The logic on our computer's main board radiates into the television beside it. Please design a screen over it; 100,000 a year.

Datum: x from the case's middle, y rearward, z from the board's top. Cover x −120 to 155, y 80 to 157. Screws of 2.9 mm are available at x −110, 18 and 146, y 71, and at x −18 and 104, y 166. Tracks on the board must pass under the rear edge between the screws.

A cable socket, 35.3 × 5 mm and 6 mm tall, stands at (135.5,84). Its flat cable, 31.3 mm wide and 0.3 mm thick, comes up through the screen and has to be led rearward, so that it folds that way when the case is closed.

The keyboard's steel plate hangs above: its underside is at z 9.9 at y 77 and rises 13° rearward. Nothing loads the screen but the cable.

With almost no load, thin sheet will do: 0.3 mm aluminium, stamped and folded into a low lid 284 mm long. Its top face is at z 8.3, 1.6 mm under the keyboard's plate at the tightest place, the front edge.

The front foot runs the whole length and takes three screws. At the rear only two tabs, 9 mm wide, come down to the board. Between them the sheet is cut away to z 3, so it can't touch the tracks.

The cable rises through a window of 40.3 × 8 mm. Ten millimetres behind the socket I lance a bridge out of the sheet itself, 40 mm wide at its base and 6 mm long, with 1.7 mm of clear height above the sheet's top face. The cable passes under it and so leaves pointing rearward. That saves a clip, and the keyboard's plate is already high enough there to clear it.

The part in OpenSCAD (millimetres):

```openscad
// Shield.

$fn = 96;

EPS = 0.01;
CLEAR = 3.4;
SLOT_XS = [-18, 104];
KEY_X = -170.5;
BEND_R = 1;
TAIL_AT = [306, 87];
TAIL_W = 31.25;
SHIELD_T = 0.3;
SHIELD_H = 8;
SHIELD_L = 284;
SHIELD_X = 18;
SHIELD_FRONT = 77;
SHIELD_REAR = 160;
SHIELD_TAB = 9;
SHIELD_GAP = 3;
SHIELD_WINDOW = [TAIL_W + 9, 8, 2];
TAIL_Y = 84;
BRIDGE_Y = 94;
BRIDGE_L = 40;
BRIDGE_W = 6;
BRIDGE_H = 2;
SHIELD_SCREWS = [
    for (x = [-110, 18, 146]) [x, SHIELD_FRONT - 6],
    for (x = SLOT_XS) [x, SHIELD_REAR + 6]
];

TAIL_X = KEY_X + TAIL_AT[0];

// Radius of the outside of the bends, and the centres that both sides share
OUTER_R = BEND_R + SHIELD_T;
BEND_OFFSET = BEND_R + SHIELD_T / 2;
FRONT_FOOT = [SHIELD_FRONT - BEND_OFFSET, OUTER_R];
FRONT_TOP = [SHIELD_FRONT + BEND_OFFSET, SHIELD_H - BEND_R];
REAR_TOP = [SHIELD_REAR - BEND_OFFSET, SHIELD_H - BEND_R];
REAR_FOOT = [SHIELD_REAR + BEND_OFFSET, OUTER_R];

function arc(centre, r, from, to, steps = $fn / 4) = [
    for (i = [0 : steps])
        let (a = from + (to - from) * i / steps)
        centre + r * [cos(a), sin(a)]
];

SHIELD_SECTION = concat(
    [[SHIELD_FRONT - 11, 0]],
    arc(FRONT_FOOT, OUTER_R, -90, 0),
    arc(FRONT_TOP, BEND_R, 180, 90),
    arc(REAR_TOP, BEND_R, 90, 0),
    arc(REAR_FOOT, OUTER_R, 180, 270),
    [[SHIELD_REAR + 11, 0], [SHIELD_REAR + 11, SHIELD_T]],
    arc(REAR_FOOT, BEND_R, 270, 180),
    arc(REAR_TOP, OUTER_R, 0, 90),
    arc(FRONT_TOP, OUTER_R, 90, 180),
    arc(FRONT_FOOT, BEND_R, 0, -90),
    [[SHIELD_FRONT - 11, SHIELD_T]]
);

// From and to, along x, where the rear foot is cut away between its tabs so that tracks can pass.
function shield_gaps() =
    let (edges = [
        SHIELD_X - SHIELD_L / 2 - EPS,
        for (p = SHIELD_SCREWS) if (p[1] > SHIELD_REAR)
            for (side = [-1, 1]) p[0] + side * SHIELD_TAB / 2,
        SHIELD_X + SHIELD_L / 2 + EPS
    ])
    [for (i = [0 : 2 : len(edges) - 1]) [edges[i], edges[i + 1]]];

// Raised strip, with pointed ends that root it in the sheet
module bridge() {
    top = SHIELD_H + SHIELD_T;
    translate([TAIL_X, BRIDGE_Y, 0])
        rotate([90, 0, 0])
            linear_extrude(BRIDGE_W, center = true)
                polygon([
                    [-BRIDGE_L / 2 - SHIELD_T, SHIELD_H + SHIELD_T / 2],
                    [-BRIDGE_L / 2, SHIELD_H],
                    [-BRIDGE_L / 2 + BRIDGE_H, SHIELD_H + BRIDGE_H],
                    [BRIDGE_L / 2 - BRIDGE_H, SHIELD_H + BRIDGE_H],
                    [BRIDGE_L / 2, SHIELD_H],
                    [BRIDGE_L / 2 + SHIELD_T, SHIELD_H + SHIELD_T / 2],
                    [BRIDGE_L / 2, top],
                    [BRIDGE_L / 2 - BRIDGE_H, top + BRIDGE_H],
                    [-BRIDGE_L / 2 + BRIDGE_H, top + BRIDGE_H],
                    [-BRIDGE_L / 2, top]
                ]);
}

module screws() {
    for (p = SHIELD_SCREWS)
        translate([p[0], p[1], -EPS])
            cylinder(d = CLEAR, h = 2 * SHIELD_H);
}

module window() {
    translate([TAIL_X, TAIL_Y, 0])
        linear_extrude(2 * SHIELD_H)
            offset(r = SHIELD_WINDOW[2])
                offset(delta = -SHIELD_WINDOW[2])
                    square([SHIELD_WINDOW[0], SHIELD_WINDOW[1]], center = true);
}

module shield() {
    difference() {
        translate([SHIELD_X, 0, 0])
            rotate([90, 0, 90])
                linear_extrude(SHIELD_L, center = true)
                    polygon(SHIELD_SECTION);

        for (gap = shield_gaps())
            translate([gap[0], SHIELD_REAR - 1, -EPS])
                cube([gap[1] - gap[0], 14, SHIELD_GAP + EPS]);

        screws();
        window();

        // Opening under the bridge
        translate([TAIL_X, BRIDGE_Y, SHIELD_H + SHIELD_T / 2])
            cube([BRIDGE_L, BRIDGE_W, SHIELD_T + 2 * EPS], center = true);
    }
}

// The flat cable runs under a lanced bridge
union() {
    shield();
    bridge();
}
```
